Design the support on which the powder feeder of a tablet press sits. The feeder must run 0.10 to 0.15 mm above the turning die table, and comes off for washing without tools. Origin: turret axis at the table's top; x to the right, y to the rear, z up.

- **Feeder:** up to 250 N, foot at −25 mm. Its foot has an 8.1 mm hole at (−205, −290), a slot at (205, −290) and a 10 mm hole at (28, −462), each 5 deep. It slides in from the front. Two M10 hand knobs at (±231, −270) reach down to −36.
- **Column:** a ring 146 mm outside and 100 inside at (0, −405), top at −39. In its top are three M8 threads, 18 deep, on a 120 mm circle, one of them nearest the turret.
- **Two posts** at (±175, −215): each holds a sliding pin that can be locked, with an M12 end for your part.
- **Keep clear of:** the table, 450 mm across and 30 deep, and a shroud whose top is at −40.

Powder dust and washing water reach it. 40 a year.

The feeder's gap is a tenth of a millimetre, so its support has to be levelled in place. Three M8 jack screws push on the column, and three M8 screws between them pull, all on a 120 mm circle. Together they set height and tilt over a 2 mm gap. The post pins follow and are then locked.

The part is a flat 12 mm plate of 304, which stands washing. It is laser-cut from 15 mm plate, ground on both faces, then drilled and tapped. The top must be flat within 0.03 mm: the jack screws take out tilt but no warp, and the gap may vary by only 0.05. It is wide at the back, for posts and knobs, and narrows toward the column. An arc of radius 229 passes the table with 4 mm to spare. The underside, at −37, clears the shroud by 3.

Three pressed-in 8 mm dowels stand 4 mm proud. The feeder slides in on their ends, then drops over them; hole and slot locate it. The knobs' studs have 11 mm of thread in the plate. The pulling screws' heads lie in counterbores 5 mm deep, below the feeder's foot.

CAD program (CadQuery, mm):

```python
"""Platform. Its underside is z = 0, 37 mm below the table's top."""

from math import cos, radians, sin
import cadquery as cq


def polar(r, angle, about=(0, 0)):
    return about[0] + r * cos(radians(angle)), about[1] + r * sin(radians(angle))


def circle_of(d, count, start=0, about=(0, 0)):
    return [polar(d / 2, start + 360 * k / count, about) for k in range(count)]


def pair(x, y):
    return [(-x, y), (x, y)]


TURRET_R = 225
FEEDER_PINS = pair(205, -290) + [(28, -462)]
FEEDER_PIN = (8, 16)
STAR_KNOBS = pair(231, -270)
PLATFORM_H = 12
FEEDER_POSTS = pair(175, -215)
FEEDER_COLUMN = (0, -405)
COLUMN_SCREWS = circle_of(120, 3, 90, FEEDER_COLUMN)
JACK_SCREWS = circle_of(120, 3, 30, FEEDER_COLUMN)
CLEAR = {3: 3.4, 4: 4.5, 5: 5.5, 6: 6.6, 8: 9, 10: 11, 12: 13.5, 16: 17.5}
TIGHT = 0.02


def shape(points):
    """A closed outline; the third number rounds that corner."""
    flat = [p[:2] for p in points]
    outline = cq.Sketch().polygon(flat + flat[:1])
    for x, y, r in points:
        corner = cq.selectors.NearestToPointSelector((x, y, 0))
        outline = outline.reset().vertices(corner).fillet(r)
    return outline.reset()


side = [(150, -185, 8), (200, -190, 15), (246, -245, 15), (246, -290, 15), (130, -340, 30), (62, -476, 40)]
platform = (
    cq.Workplane("XY")
    .placeSketch(shape([(-x, y, r) for x, y, r in side] + side[::-1]))
    .extrude(PLATFORM_H)
    .faces(">Z")
    .workplane(origin=(0, 0, 0))
    .hole(2 * TURRET_R + 8)
    .pushPoints(STAR_KNOBS)
    .hole(10)
    .pushPoints(FEEDER_POSTS)
    .hole(12)
    .pushPoints(FEEDER_PINS)
    .hole(FEEDER_PIN[0] - TIGHT)
    .pushPoints(COLUMN_SCREWS)
    .cboreHole(CLEAR[8], 15, 5)
    .pushPoints(JACK_SCREWS)
    .hole(8)
)

result = platform
```
